The rider of a small work cart steers with a hand control on a coiled lead, and needs a place on the deck to put it away.

- The control is 48 x 116 mm and 28 mm high, with 8 mm corner radii. It goes in and out from above, by one hand, often gloved.
- Its hold-to-run trigger lies in the underside, 1 mm above the bottom face, and must not be pressed or reached while stowed.
- The lead, 4 mm thick, leaves the middle of one short end.
- The deck has two M4 threads, 66 mm apart, on the line across the control's middle.
- The seat cushion's edge is 48 mm from the control's centre, beyond one long side.
- Water drips from above and must not stand inside.
- Required: 20 a year.

An open box that the control drops into can do all of this, and printing it from PA12 powder needs no mould for 20 pieces a year.

The pocket is 49 x 117 mm, so there is 0.5 mm of play all round. Its flat floor covers the trigger, which lies 1 mm up in the case and so is not pressed. The walls end 18 mm above the deck. With a 2.5 mm floor, 12.5 mm of the control stands free for a gloved hand.

A 12 mm gap in one short wall goes right down to the floor. The lead leaves there, and so does the water while the deck is level. But the floor has no fall: with this gap alone, water would stand 4 mm deep at the closed end where the ground leans 2 degrees toward it. So each of the four corners has an opening through the wall, 6 mm wide and 6 mm high, right down to the floor, and the water leaves at whichever corner is lowest. Above each opening, 9.5 mm of wall still joins the sides. Two ears, 3 mm thick, carry 4.5 mm holes 66 mm apart. They lie outside the walls, so the screws can be reached with the control in place, and end 39 mm from the centre, clear of the cushion. Walls of 2.5 mm are stiff enough for a control that only rests here.

The part in CadQuery (millimetres):

```python
"""Holster."""

import cadquery as cq

CLEAR = {3: 3.4, 4: 4.5, 5: 5.5, 6: 6.6}  # clearance holes, ISO 273 medium
SIDES = (-1, 1)
PENDANT = (48, 116, 28)
PENDANT_R = 8
HOLSTER_WALL, HOLSTER_H, HOLSTER_PLAY, HOLSTER_EAR = 2.5, 18, 0.5, 33
EAR_T = 3
HOLSTER_DRAIN = 6  # width and height of the opening in each corner

width, length = (size + 2 * HOLSTER_PLAY for size in PENDANT[:2])
floor = cq.Workplane("XY", origin=(0, 0, HOLSTER_WALL))

body = (
    cq.Workplane("XY")
    .rect(width + 2 * HOLSTER_WALL, length + 2 * HOLSTER_WALL)
    .extrude(HOLSTER_H)
    .edges("|Z")
    .fillet(PENDANT_R + HOLSTER_WALL)
)
ears = (
    cq.Workplane("XY")
    .slot2D(2 * HOLSTER_EAR + 12, 12)
    .pushPoints([(s * HOLSTER_EAR, 0) for s in SIDES])
    .circle(CLEAR[4] / 2)
    .extrude(EAR_T)
)
pocket = floor.rect(width, length).extrude(HOLSTER_H).edges("|Z").fillet(PENDANT_R)
# the lead and the rain leave here
outlet = floor.center(0, length / 2).rect(12, 4 * HOLSTER_WALL).extrude(HOLSTER_H)
holster = body.union(ears).cut(pocket).cut(outlet)

# the corners drain the floor, whichever way the ground leans
for s in SIDES:
    corners = [(t * (width / 2 - PENDANT_R), s * t * (length / 2 - PENDANT_R)) for t in SIDES]
    drains = cq.Sketch().push(corners).rect(3 * PENDANT_R, HOLSTER_DRAIN, angle=s * 45)
    holster = holster.cut(floor.placeSketch(drains).extrude(HOLSTER_DRAIN))

result = holster
```
